- Job: carries one side of a bought drive axle under the deck of a 341 kg battery cart.
- Datum: axle centre.
- Above: deck underside at 195 mm. Ahead: a bulkhead's face at 143. Behind: the rear plate's inner face at 132.5.
- Axle: a pad 116 x 50 with two M10 threads, 42 ahead and 42 behind, at axle height. A 50 mm axle tube runs on outward through the hanger.
- Pad face at 282 from the cart's middle, wheel at 322; hanger and bolt heads go between. The hanger's inner face stands at 284, and washers fill the 2 mm to the pad.
- One M5 screw enters from outside, 120 behind and 20 above the axle.
- The axle must come out downward with the frame standing.
- Load: 3.4 kN upward (half the cart, doubled for floor joints) and 64 N m of braking torque.
- Indoors, dry. 600 a year.

The axle has to drop out downward, yet its tube passes through the hanger. That calls for a flat plate with a slot open at the bottom: 51 mm wide, half a millimetre clear each side of the tube.

The plate is 6 mm S235, laser-cut, 275.5 long and 225 high, so that it fills the room between bulkhead and rear plate. It is welded to the deck and the bulkhead. Two 11 mm holes take the M10 bolts with some room for a welded frame's error.

Each bolt sees 3.4/2 = 1.7 kN from the wheel and 64/0.084 = 0.76 kN from braking, about 2.5 kN. On 10 x 6 mm that presses with 41 MPa, which mild steel bears easily.

A 190 x 90 window above the axle takes out 0.8 kg and leaves a strip 44.5 mm high over the slot. The M5 hole is tapped, and masked from the powder.

CAD program (CadQuery, mm):

```python
"""Axle hanger, drawn flat. x runs rearward from the axle, y up from the floor, so the axle's centre is at (0, 125)."""

import cadquery as cq

REAR_X = 140.5
DECK_Z = 320
HOOD_WALL = 3
HOOD_PLAY = 2
PLATE_T = 3
FRAME_REAR = REAR_X - HOOD_WALL - HOOD_PLAY
POCKET, POCKET_X = (150, 40, 2, 4), (-465, -218)  # two tubes across the cart, ahead of the axle: section, and their middles; the second ends flush with the bulkhead's face
BAY_X1 = POCKET_X[1] + POCKET[0] / 2 - PLATE_T
HANGER_T = 6
AXLE_BOLT_X = 42
HANGER_SCREW_XZ = (120, 145)
REAR_D = 250
AXLE_Z = REAR_D / 2


def window(x0, x1, y0, y1, radius=0):
    block = cq.Workplane("XY").moveTo((x0 + x1) / 2, (y0 + y1) / 2).rect(abs(x1 - x0), abs(y1 - y0)).extrude(HANGER_T)
    return block.edges("|Z").fillet(radius) if radius else block


plate = (
    window(BAY_X1 + PLATE_T, FRAME_REAR - PLATE_T, AXLE_Z - 30, DECK_Z)
    .cut(window(-25.5, 25.5, 0, AXLE_Z + 25.5, 25))
    .cut(window(-100, 90, AXLE_Z + 70, DECK_Z - 35, 20))
    .pushPoints([(s * AXLE_BOLT_X, AXLE_Z) for s in (-1, 1)])
    .circle(11 / 2)
    .cutBlind(HANGER_T)
    .pushPoints([HANGER_SCREW_XZ])
    .circle(5 / 2)
    .cutBlind(HANGER_T)
)

result = plate
```
